Inside a microscope's focus knob, reduction gears ride on a pin. This part holds the pin and turns with the knob through a slipping cone clutch, which spares the gears when the knob is forced. Positions are in mm from the face of a fixed collar; "behind" is away from the gears.
- Fixed brass bush: 14.96 diameter, extending behind the collar, which is 19 across. This part turns on the bush and bears against the collar.
- Clutch ring: brass, with a conical seat at 30° to the axis, 34 across at 4.0 behind, widening toward the collar; its flat floor is at 4.2.
- Springs press the ring forward with 70 N. The clutch should slip near 300 N mm.
- Pin: hardened dowel 2.5 m6 × 16, parallel to the axis at 11.2 from it, pointing forward.
- The first gear loads the pin with up to 36 N, 2.85 in front of the collar's face.
- 2,000 a year.

Two jobs meet in one disc: a friction cone outside and a firm hold for the pin. The cone runs from 34 to 37.7 mm at 30°, a mean radius of 17.9 mm. With friction at 0.12 it slips at 70 × 0.12 × 17.9 / sin 30° = 300 N mm.

The disc is 4 mm thick, so it ends 0.2 mm short of the clutch ring's floor and the load stays on the cone. The cone's wide end finishes in a 0.8 mm cylindrical rim instead of a sharp edge.

The pin is pressed into a 2.48 mm reamed hole and held over 3.7 mm. The gear's 36 N acts 4.7 mm from the middle of that hold, 169 N mm. The hole's edge then sees 6 × 169 / (2.5 × 3.7²) + 4 = 34 MPa, little for steel.

The 15 mm bore has 0.04 mm play on the bush. Bush and clutch ring are brass, so I turn the disc from stainless 303, an unlike metal that will not seize on them.

The model, in FreeCAD:

```python
"""Gear carrier. Z runs along the knob's axis, forward to the gears; the collar's face is at z = 39."""

import math

import FreeCAD as App
import Part
from FreeCAD import Vector

Z = Vector(0, 0, 1)


def tan(degrees):
    return math.tan(math.radians(degrees))


GEAR_M = 0.4
GEAR_SMALL = 14
GEAR_BIG = 42
LAY_R = GEAR_M * (GEAR_SMALL + GEAR_BIG) / 2
FINE_D = 2.5
CARRIER_Y = (35, 39)
CLUTCH_D = 34


def clutch_cone(y):
    return CLUTCH_D + 2 * (y - CARRIER_Y[0]) * tan(30)


low, high = CARRIER_Y
edge = 0.3
bore = 15 / 2
outside = clutch_cone(high - 0.8) / 2

# Square corners are broken.
points = [
    Vector(clutch_cone(low) / 2, 0, low),
    Vector(outside, 0, high - 0.8),
    Vector(outside, 0, high - edge),
    Vector(outside - edge, 0, high),
    Vector(bore + edge, 0, high),
    Vector(bore, 0, high - edge),
    Vector(bore, 0, low + edge),
    Vector(bore + edge, 0, low),
]
profile = Part.Face(Part.makePolygon(points + points[:1]))
blank = profile.revolve(Vector(0, 0, 0), Z, 360)

hole = Part.makeCylinder((FINE_D - 0.02) / 2, 5 + 0.5, Vector(-LAY_R, 0, high + 0.5), -Z)

result = blank.cut(hole)
Part.show(result)
```
